Job: close the left side of a robot forearm over a running belt, and let tool leads (a bundle up to 15 mm) pass through to the wrist fork behind it.

From the wrist centre, x forward, y left: the casting's rim is at y = 50, with R40 round the nose and long R900 flanks, running into a round Ø104 tube at x = -253. Foam squeezed to 1.3 mm lies between. Six M3 threads, x/z: 35.5/-3, -50/37.5, -138/42.5, -242/0, -157/-44, -50/-37.5.

The pulleys reach y = 58.5. At x = -58 the belt's teeth pass 17 mm above and below the middle, and there the casting has a Ø22.4 hole into the fork. The forearm must pass a 150 mm hatch, so stay inside y = 75. Two M4 clamp points are wanted at -84/31 and -108/32. It must seal to IP67. Quantity 1,000 a year.

The leads have to cross a dry belt room without opening it, so the cover carries its own sleeve. It passes between the two belt spans and ends in the casting's hole, where a small ring gasket seals it. Its thick part is about Ø27 and stays some 3.5 mm from the teeth. The bore is 19 mm at its narrowest and opens outward, with a 4 mm radius at the mouth so the leads don't chafe.

I mould it in PC-ABS V0, 2.5 mm thick, and paint it. The gate is on the sleeve's end, where its mark is hidden. The flat face at y = 62 leaves 1 mm over the pulley at the nose. Further back the cover bulges to y = 66 and then sinks toward the round tube.

Each M3 screw bears on a metal sleeve 3.3 mm long, which sets the foam's squeeze. The clamp inserts sit in blind bosses, so they need no seal.

CAD program (CadQuery, mm):

```python
"""Left forearm cover."""

import math
import cadquery as cq

DRAFT = math.tan(math.radians(1.2))  # the castings lean in from their parting at y = 0
COVER_WALL = 2.5
COVER_CORNER, RIM_LAND = COVER_WALL / 2, 0.8  # radius inside a cover; height of a rim that would run out to a knife edge
GASKET_GAP = 1.3
LIMITER = {3: 4.5, 4: 6}  # the sleeves on which a cover's screws are drawn tight
TUBE_R = 52
ROOT_X = -253
NOSE_R = 40
FORE_Y = 50
FORE = [(0, 0, NOSE_R), (-190, -850, 900), (-266, 29, 20), (-266, -29, 20), (-190, 850, 900)]
FORE_NECK = [(ROOT_X, TUBE_R), (-226, 66), (-185, 77)]  # the body runs into the round tube: x, radius
FORE_FACE_Y, FORE_BULGE_Y, FORE_EDGE = 62, 66, 6
FORE_FALL = [(-120, 0), (-190, 2.5), (-270, 11.5)]  # the cover's bulge sinks toward the root: x, depth
FORE_BULGE = [(-123, -38, 61), (-270, 45, 15), (-270, -70, 15), (-78, -70, 15)]
FORE_SCREWS = [(35.5, -3, -5), (-50, 37.5, 87), (-138, 42.5, 87), (-242, 0, 180), (-157, -44, 272), (-50, -37.5, 273)]
FORE_INSERTS = [(-84, 31), (-108, 32)]
CABLE_HOLE_X, CABLE_HOLE_D, CABLE_HOLE_EDGE, SLEEVE_D = -58, 19, 4, 22  # the way for tool cables, through the cover into the fork
HEAD = {3: 5.5, 4: 7, 5: 8.5, 6: 10, 8: 13, 10: 16, 16: 24}
INSERT_D = 5
INSERT_L = 6
SCREW_SIZE, SCREW_GRIP = 3, 3.3


def polar(r, degrees):
    return r * math.cos(math.radians(degrees)), r * math.sin(math.radians(degrees))


def tangents(circles):
    """The outward normals where the outline meets and leaves each circle."""
    normals = []
    for (x0, z0, r0), (x1, z1, r1) in zip(circles, circles[1:] + circles[:1]):
        angle = math.atan2(z1 - z0, x1 - x0) - math.acos(round((r0 - r1) / math.hypot(x1 - x0, z1 - z0), 11))
        normals.append(cq.Vector(math.cos(angle), 0, math.sin(angle)))
    return list(zip(normals[-1:] + normals, normals))


def outline(rounds, y, inset=0.0):
    """The side outline round these circles at y, moved inward by inset. Corners keep a radius of 1.5."""
    circles, arcs, edges = [], [], []
    for (x, z, r), (a, b) in zip(rounds, tangents(rounds)):
        radius = max(r - inset, 1.5)
        shift = (a + b) * ((radius - (r - inset)) / (1 + a.dot(b)))
        circles.append((x - shift.x, z - shift.z, radius))
    for (x, z, r), (a, b) in zip(circles, tangents(circles)):
        middle = (a + b).normalized() * math.copysign(1, a.x * b.z - a.z * b.x)
        arcs.append([cq.Vector(x, y, z) + way * r for way in (a, middle, b)])
    for arc, after in zip(arcs, arcs[1:] + arcs[:1]):
        edges.append(cq.Edge.makeThreePointArc(*arc))
        if (after[0] - arc[2]).Length > 0.01:
            edges.append(cq.Edge.makeLine(arc[2], after[0]))
    return cq.Wire.assembleEdges(edges)


def spun(profile, x, y, z):
    """A profile (radius, height) turned about an upright through this point, along y."""
    return cq.Workplane("XY", origin=(x, y, z)).polyline(profile).close().revolve(360, (0, 0, 0), (0, 1, 0))


def block(x0, x1, y0, y1, z0, z1):
    return cq.Workplane("XY").box(x1 - x0, y1 - y0, z1 - z0, centered=False).translate((x0, y0, z0))


def fore_neck(inset=0.0):
    """The round that the forearm and its covers run into at their root."""
    arc = [(x, r - 1.1 * inset) for x, r in FORE_NECK]
    return (
        cq.Workplane("XZ")
        .moveTo(*arc[0])
        .threePointArc(arc[1], arc[2])
        .lineTo(60, 90)
        .lineTo(60, 0)
        .lineTo(ROOT_X - 3, 0)
        .lineTo(ROOT_X - 3, arc[0][1] - 1.5)
        .close()
        .revolve(360, (0, 0, 0), (1, 0, 0))
        .intersect(block(ROOT_X, 70, -99, 99, -99, 99))
    )


def forearm_cushion(top, wall, grown=0):
    """The forearm cover's curved sides, rounded into a flat face at y = top."""
    y0 = FORE_Y + GASKET_GAP - 0.2 * bool(wall)
    sides = cq.Solid.makeLoft([outline(FORE, y, inset + wall - grown) for y, inset in ((y0, 0), (y0 + 8, 2.4), (y0 + 16, 8.5))])
    return (
        cq.Workplane(obj=sides)
        .cut(block(-300, 70, top, 80, -99, 99))
        .faces(">Y")
        .edges()
        .fillet(FORE_EDGE - wall)
    )


def forearm_cover_body(wall=0):
    face, top = FORE_FACE_Y - wall, FORE_BULGE_Y - wall
    crest = [(x, top - depth) for x, depth in FORE_FALL]
    fall = (
        cq.Workplane("XY", origin=(0, 0, -70))
        .moveTo(*crest[0])
        .threePointArc(crest[1], crest[2])
        .lineTo(crest[2][0], 0)
        .lineTo(2 * NOSE_R, 0)
        .lineTo(2 * NOSE_R, top)
        .close()
        .extrude(140)
    )
    bulge = cq.Solid.makeLoft(
        [outline(FORE_BULGE, y, inset + wall / 4) for y, inset in ((face - 6, -18), (top + 0.5, 13.5))], True
    )
    relief = block(-300, 70, face - 5, 80, -110, 70).cut(forearm_cushion(face, wall, 0.2)).cut(cq.Workplane(obj=bulge))
    neck = fore_neck(wall)
    if not wall:
        under_rim = neck.cut(block(-300, 70, FORE_Y + GASKET_GAP - 0.1, 99, -99, 99)).faces(">Y").val()
        rim = cq.Solid.extrudeLinear(under_rim, cq.Vector(0, RIM_LAND + 0.1, 0))
        neck = neck.union(cq.Workplane(obj=rim))
    return forearm_cushion(top + 0.2, wall).intersect(fall).intersect(neck).cut(relief)


def notch(screw, radius, low, high=70):
    """A groove that runs outward from a screw, and widens away from the seat."""
    x, z, angle = screw
    dx, dz = polar(22, angle)
    rounds = [(x, z, radius), (x + dx, z + dz, radius + 1)]
    seat = FORE_Y + SCREW_GRIP
    return cq.Workplane(obj=cq.Solid.makeLoft([outline(rounds, seat + h, -1.5 * DRAFT * h) for h in (low, high)], True))


r, face = CABLE_HOLE_D / 2, FORE_FACE_Y
radius, hole = HEAD[SCREW_SIZE] / 2 + 0.9, LIMITER[SCREW_SIZE] / 2
insert_y = face + 0.5

# the sleeve that passes through the cover: wall, lip, bore
outer = spun([(0, FORE_Y), (r + 3.8, FORE_Y), (r + 4.1, face), (0, face)], CABLE_HOLE_X, 0, 0)
lip = spun([(0, FORE_Y - 2), (SLEEVE_D / 2 - 0.05, FORE_Y - 2), (SLEEVE_D / 2, FORE_Y + 2), (0, FORE_Y + 2)], CABLE_HOLE_X, 0, 0)
bore_profile = (
    cq.Sketch()
    .polygon([(0, FORE_Y - 3), (r, FORE_Y - 3), (r + 0.7, face + 0.2), (r + 5, face + 0.2), (r + 5, face + 1), (0, face + 1), (0, FORE_Y - 3)])
    .vertices(cq.selectors.NearestToPointSelector((r, face, 0)))
    .fillet(CABLE_HOLE_EDGE)
    .reset()
)
bore = cq.Workplane("XY", origin=(CABLE_HOLE_X, 0, 0)).placeSketch(bore_profile).revolve(360, (0, 0, 0), (0, 1, 0))

# the room inside, which leaves a sunk seat for each screw, a boss for each insert and the sleeve
room = forearm_cover_body(COVER_WALL)
for screw in FORE_SCREWS:
    room = room.cut(notch(screw, radius + 2.2, -SCREW_GRIP - 1))
for x, z in FORE_INSERTS:
    room = room.cut(spun([(0, -INSERT_L - 2.6), (4, -INSERT_L - 2.6), (4.3, -1), (0, -1)], x, insert_y, z))
room = (
    room.cut(outer)
    .edges(cq.selectors.NearestToPointSelector((CABLE_HOLE_X, face - COVER_WALL, 0)))
    .fillet(COVER_CORNER)
)

shell = forearm_cover_body()
for x, z in FORE_INSERTS:
    shell = shell.union(spun([(0, -2), (5.5, -2), (4.2, 0), (0, 0)], x, insert_y, z))
shell = shell.cut(room).union(lip)
for screw in FORE_SCREWS:
    shell = shell.cut(notch(screw, radius, 0))
for x, z, _ in FORE_SCREWS:
    shell = shell.cut(spun([(0, -6), (hole, -6), (hole, 1), (0, 1)], x, FORE_Y + SCREW_GRIP, z))
shell = shell.cut(bore)
for x, z in FORE_INSERTS:
    shell = shell.cut(spun([(0, -INSERT_L - 1), (INSERT_D / 2, -INSERT_L - 1), (INSERT_D / 2, 1), (0, 1)], x, insert_y, z))

result = shell
```
